Job: close the front of a small drone's fuselage, carry its three head lamps and take the first knock in a crash. Measure depth forward from the fuselage's mouth, height from the ground and x from the middle.

The mouth is about 50 mm wide. It opens from height 33.8, the top of the lower shell's front wall, to 50. Behind it the lower shell has a shelf at height 33.8, and at x ±18.7 the roof's underside is at about 47.3. At x ±21, 9 mm behind the mouth, a 1.7 mm upright screw passes between two bosses that leave a gap from height 38 to 39.2; the trim is held there. Two 3 mm LEDs, 5.16 mm long, shine forward at x ±12.5, height 40, each behind a 5 mm lens. The third points up in the middle, 4.5 mm behind the mouth, with its tip at height 49.6. A camera housing sits below, its top at height 30. Dry use only. We make 200,000 drones a year and want as few moving cores as possible.

Almost every feature faces forward or back, so the ABS shell is moulded along that line. The exception is the pair of upright screw holes, and one slide from below carries both their pins.

The shell is 0.9 mm thick and reaches 8.5 mm forward, tapering so that it leaves the mould easily. Two lugs, 1.15 mm thick at their tips, fit the 1.2 mm gap between the bosses, so the screws that close the fuselage hold the trim too. Two ribs run 2.5 mm back into the mouth, between shelf and roof, and pass knocks to the shells.

Each forward lamp stands in a tube with a 3.1 mm bore. In front of it a 5 mm recess, 1.6 mm deep, takes the lens. The third lamp slips into a fork that is open to the rear, so the core can form it without another slide. There are two grille slots and a vent in each cheek.

The part in CadQuery (millimetres):

```python
"""Nose trim."""

import math
import cadquery as cq

HEIGHT = 55
WALL, DRAFT = 0.9, 1.0  # of the mouldings, where no other is named; the draft in degrees
ROOT_R = 0.3
PLAY = 0.2
BIG_SCREW = (1.7, 6)
BUSH_FLANGE_L = 0.5
POD_TOP = 23.3
DRUM_LOW = 9.5
LAMP_D = 3
LAMP_L = 5.16
LAMP_FLANGE = 1
HUB_Z = POD_TOP + BUSH_FLANGE_L + PLAY
HUB_PLATE = 1.1
EYE_H = 1.8
EYE_PLAY = 0.15
CAP_Z = HUB_Z + HUB_PLATE + EYE_H + EYE_PLAY
SPINNER_H = 3.45
FRONT_BASE = HEIGHT - CAP_Z - SPINNER_H
NOSE_Y = -70
SEAM_FRONT = FRONT_BASE + DRUM_LOW - PLAY
NOSE = [(0, 24.8, 31.6, 50, 5), (3.5, 22, 32.4, 48.6, 5), (6.5, 17.8, 33.4, 46.8, 4.6), (8.5, 13, 35, 44.4, 3.5)]  # forward of the mouth: depth, half width, bottom, top, rounding
NOSE_SCREW = (21, -61)
LUG_Z = 38
LUG_H = 1.2
NOSE_RIB_X, NOSE_RIB_TOP, NOSE_RIB_L = 18.7, 47.2, 2.5
EYE_X, EYE_Z, LENS_D, LENS_H = 12.5, 40, 5, 1.6
WINDOW_Y = -65.5
WINDOW_Z = 49.8
WINDOW_LAMP_Z = WINDOW_Z - PLAY - LAMP_L
CHEEK_VENT, CHEEK_VENT_SIZE = (20.4, 42.6), (1.6, 4.4)
SIDES = (1, -1)


def slope(degrees):
    return math.tan(math.radians(degrees))


def both(*spots):
    """Each spot on the left and on the right."""
    return [(side * x, y) for x, y in spots for side in SIDES]


def between(rows, s):
    """The row at s, on curves that pass through the given rows and never overshoot them."""
    k = min(max(sum(r[0] <= s for r in rows) - 1, 0), len(rows) - 2)
    rates = [[(v - u) / (b[0] - a[0]) for u, v in zip(a, b)] for a, b in zip(rows, rows[1:])]
    slopes = [rates[0], *([2 * p * q / (p + q) if p * q > 0 else 0 for p, q in zip(a, b)] for a, b in zip(rates, rates[1:])), rates[-1]]
    h = rows[k + 1][0] - rows[k][0]
    t = (s - rows[k][0]) / h
    return [(1 + 2 * t) * (1 - t) ** 2 * a + t * (1 - t) ** 2 * h * p + t * t * (3 - 2 * t) * b + t * t * (t - 1) * h * q
            for a, b, p, q in zip(rows[k], rows[k + 1], slopes[k], slopes[k + 1])]


def steps(first, last, count):
    return [first + (last - first) * k / (count - 1) for k in range(count)]


def across(rows, s, column, wall):
    """How far a wall reaches along one column of the rows, where that column runs at a slant."""
    return wall * math.hypot(1, between(rows, s + 0.5)[column] - between(rows, s - 0.5)[column])


def rounded(corners, leg):
    """A closed outline through the corners, each rounded over the leg's length each way."""
    corners, edges, ends = [cq.Vector(*c) for c in corners], [], []
    for k, here in enumerate(corners):
        ends.append([here + (other - here).normalized() * leg for other in (corners[k - 1], corners[(k + 1) % len(corners)])])
    for k, here in enumerate(corners):
        if leg:
            edges.append(cq.Edge.makeTangentArc(ends[k][0], here - ends[k][0], ends[k][1]))
        edges.append(cq.Edge.makeLine(ends[k][1], ends[(k + 1) % len(corners)][0]))
    return cq.Wire.assembleEdges(edges)


def pad(at, size, root, tip, draft=DRAFT, leg=0):
    """A drafted block about a spot, with that size at its tip."""
    sections = []
    for z, by in ((root, abs(root - tip) * slope(draft)), (tip, 0)):
        x, y = size[0] / 2 + by, size[1] / 2 + by
        corners = [(at[0] + i * x, at[1] + j * y, z) for i, j in ((-1, -1), (1, -1), (1, 1), (-1, 1))]
        sections.append(rounded(corners, leg and leg + by))
    return cq.Workplane(obj=cq.Solid.makeLoft(sections, True))


def peg(at, d, root, tip, draft=DRAFT):
    """A drafted boss or core pin along z, with diameter d at its tip."""
    length = abs(tip - root)
    return cq.Workplane(obj=cq.Solid.makeCone(d / 2 + length * slope(draft), d / 2, length, cq.Vector(*at, root), cq.Vector(0, 0, tip - root)))


def slab(low, high, reach=200):
    return cq.Workplane("XY", origin=(0, 0, low)).box(2 * reach, 2 * reach, high - low, centered=(True, True, False))


def inside_corners(part, turn=30):
    """The hollow edges at which two faces turn by more than so many degrees."""
    solid = part.solids().val()

    def hollow(edge):
        middle = edge.positionAt(0.5)
        normals = [face.normalAt(middle) for face in edge.ancestors(solid, "Face")]
        m, n = normals[0], normals[-1]
        return math.degrees(m.getAngle(n)) > turn and solid.isInside(middle + (m - n) * 0.01)

    return part.edges().filter(hollow)


def nose_body(wall=0.0):
    """Along z, which is the depth forward from the mouth; y is the height from the ground."""
    sections = []
    for depth in steps(-0.5 - wall, NOSE[-1][0] - wall, 7):
        _, half, low, high, leg = between(NOSE, depth)
        side, under, over = (across(NOSE, depth + wall / 2, column, wall) for column in (1, 2, 3))
        half, low, high = half - side, low + under, high - over
        sections.append(rounded([(half, low, depth), (half - 1.6, high, depth), (1.6 - half, high, depth), (-half, low, depth)], leg - wall))
    return cq.Workplane(obj=cq.Solid.makeLoft(sections))


EYE_FLOOR = NOSE[-1][0] + 0.5 - LENS_H
EYE_LAMP = EYE_FLOOR - 0.6 - LAMP_L  # depth of the lamp's back; its tip clears the stub of the lens's gate

front, behind = NOSE[-1][0], NOSE_Y - NOSE_SCREW[1]
trim = nose_body().cut(nose_body(WALL)).cut(slab(-front, 0))

lugs = [pad(at, (4, LUG_H - 0.05), front, behind - 2.2, 0.5) for at in both((NOSE_SCREW[0], LUG_Z + LUG_H / 2))]  # the front screws pass through them
low, high = SEAM_FRONT + 0.1, NOSE_RIB_TOP
ribs = [pad(at, (WALL, high - low), front, -NOSE_RIB_L, 0.5, 0.35) for at in both((NOSE_RIB_X, (low + high) / 2))]  # stand between shelf and roof, and take knocks
fork_z, fork_end = WINDOW_LAMP_Z + LAMP_FLANGE, NOSE_Y - WINDOW_Y
fork = pad((0, fork_z + WALL / 2), (LAMP_D + 2.4, WALL), front, fork_end - 1.8, 0.5)  # holds the third lamp upright
room = nose_body(WALL / 2).union(slab(behind - 5, 0))
for feature in (*ribs, fork):
    trim = trim.union(feature.intersect(room))
trim = inside_corners(trim).fillet(ROOT_R)
for lug in lugs:
    trim = trim.union(lug.intersect(room))

tube_r, tube_end, cup = LAMP_D / 2 + 1, EYE_LAMP + LAMP_FLANGE, EYE_FLOOR - WALL  # a lamp stands in a tube behind each lens
root_r = tube_r + (cup - tube_end) * slope(DRAFT)
eye = (
    cq.Workplane(cq.Plane(origin=(0, 0, 0), xDir=(-1, 0, 0), normal=(0, 1, 0)))
    .moveTo(0, tube_end)
    .lineTo(tube_r, tube_end)
    .lineTo(root_r - ROOT_R * math.sin(math.radians(DRAFT)), cup - ROOT_R * math.cos(math.radians(DRAFT)))
    .tangentArcPoint((root_r + ROOT_R, cup), relative=False)
    .lineTo(3.7, cup)
    .lineTo(3.7, front + 0.1)
    .lineTo(3.3, front + 0.5)
    .lineTo(0, front + 0.5)
    .close()
    .revolve(360, (0, 0, 0), (0, 1, 0))
)
for at in both((EYE_X, EYE_Z)):
    trim = trim.union(eye.translate((*at, 0)))

eye_recesses = (
    cq.Workplane("XY", origin=(0, 0, EYE_FLOOR))
    .pushPoints(both((EYE_X, EYE_Z)))
    .circle(LENS_D / 2)
    .extrude(front + 2 - EYE_FLOOR)
)
trim = trim.cut(eye_recesses)
for at in both((EYE_X, EYE_Z)):
    trim = trim.cut(peg(at, LAMP_D + 0.1, 0, EYE_FLOOR + 0.1, 0.55))

fork_slot = (
    cq.Workplane("XZ", origin=(0, fork_z, 0))
    .pushPoints([(0, fork_end - 2)])
    .slot2D(4 + LAMP_D + 0.1, LAMP_D + 0.1, 90)
    .extrude(2, both=True)
)
trim = trim.cut(fork_slot)

for at in both(CHEEK_VENT):
    trim = trim.cut(pad(at, CHEEK_VENT_SIZE, front, 0.6, DRAFT, 0.7))

grille = (
    cq.Workplane("XY", origin=(0, 0, front))
    .pushPoints([(0, EYE_Z - 1.7), (0, EYE_Z + 1.1)])
    .slot2D(14, 1.3)
    .extrude(-2)
)
trim = trim.cut(grille)

screw_holes = (
    cq.Workplane("XZ", origin=(0, LUG_Z, 0))
    .pushPoints(both((NOSE_SCREW[0], behind)))
    .circle(BIG_SCREW[0] / 2 + 0.1)
    .extrude(2, both=True)
)
trim = trim.cut(screw_holes)

result = trim
```
